Two discs side by side wipe the floor behind a cleaning robot. Wanted is the wiping layer for one disc.

- Disc axes are 130 mm apart; the discs turn in opposite directions at 180 rpm and must not rub on each other, yet leave next to no dry strip.
- Above it: a backing cloth, 127.6 mm across with a 29.8 mm hole, to which it is sewn.
- The disc's hub, 30 mm across, comes down through the middle to 2 mm above the floor.
- From floor to backing: 5 mm.
- Water drips onto the backing at 32 mm radius.
- Load 4.25 N, on tiles, wood and grout.
- Washed by the docking station after each run; replaced when worn.
- 100,000 a year for new robots, two in each.

The outer diameter follows from the 130 mm between the axes. At 129.6 mm the two pads pass with 0.4 mm between them, and that is all the dry strip there is. The edge runs 1 mm beyond the backing, so the pile touches skirting boards first.

A microfibre pile 5 mm thick fills the height from floor to backing. It holds water and reaches into grout, and it stands washing. The 34 mm hole clears the hub by 2 mm all round, so the pile doesn't bunch up against it. The drip circle at 32 mm lies well outside the hole, and the turning disc spreads the water outward from there.

With 4.25 N on 12,280 mm² the pressure is only 0.35 kPa, so wiping relies on wet fibres and speed: 1.2 m/s at the edge. The ring is flat, so a steel-rule die cuts both circles from sheet in one stroke.

CAD program (OpenSCAD, mm):

```openscad
// Mop pad. Microfibre pile.

$fn = 180;

PAD_D = 129.6;
PILE_HOLE_D = 34;
PILE_T = 5;

eps = 0.01;

difference() {
    cylinder(d = PAD_D, h = PILE_T);
    translate([0, 0, -eps])
        cylinder(d = PILE_HOLE_D, h = PILE_T + 2 * eps);
}
```
